In a robot's welded steel upper arm, a box tube meets a round head, and on the front side the two leave a sharp inward corner. This part fills that corner, so that the tube's wall runs smoothly into the head. From the head's axis, the head is 176 mm in diameter and 60 mm wide, besides a 3 mm rim that stands out past one side of the tube, and the tube's flat front face lies 70 mm forward, running down from the head. The tube is 80 mm wide, with corners of 10 mm radius, and the head's 60 mm start flush with the side that has the rim. The wall there carries a bending stress of about 7 MPa that reverses with every move. The finished arm is painted and works among spatter and dust. Ten arms are built a year.

The smoothest way from a flat to a circle is a tangent, so the part is a wedge. Its outer face would leave the tube 100 mm below the head's axis, at 11°, and touch the head tangentially. The back is flat where it lies on the tube and hollowed to 88 mm radius where it lies on the head. It is about 9 mm thick at the old corner.

A true tangent would end in two feather edges, which melt away under the arc. Both ends are therefore cut off where the wedge is still 1.5 mm thick, and the weld runs them out before it is dressed flush.

It is as wide as the head without its rim, 60 mm, and flush with the tube's side there. The last 10 mm of its flat back therefore stand over the tube's rounded corner and leave a groove that opens to 10 mm at the side. The weld fills this groove, about 21 mm² in section, before it is dressed. S235 matches an ordinary structural weld. Flat bar is milled half of the width from each end, which keeps the cutter short.

The part in OpenSCAD (millimetres):

```openscad
// Head blend. A wedge, welded in and dressed flush.

$fn = 360;

UPPER_ARM = 600;
TUBE_W = 140;
HEAD_D = 176;
HEAD_W = 60;
// from the tube's front face into the upper head; the weld runs its two edges out
BLEND_START = 500;
BLEND_EDGE = 1.5;

r = HEAD_D / 2;
front = -TUBE_W / 2;
start = [front, BLEND_START - UPPER_ARM];
slant = asin(r / norm(start)) - atan(start[0] / start[1]);
way = [-sin(slant), cos(slant)];
across = [cos(slant), sin(slant)];
toe = start + way * (BLEND_EDGE / sin(slant));
tip = start + way * (sqrt(pow(norm(start), 2) - r * r) - sqrt(2 * r * BLEND_EDGE));

module blend() {
    linear_extrude(height = HEAD_W)
        difference() {
            polygon([
                toe,
                tip,
                tip + across * ((front - tip[0]) / across[0]),
                [front, toe[1]]
            ]);
            circle(r);
        }
}

blend();
```
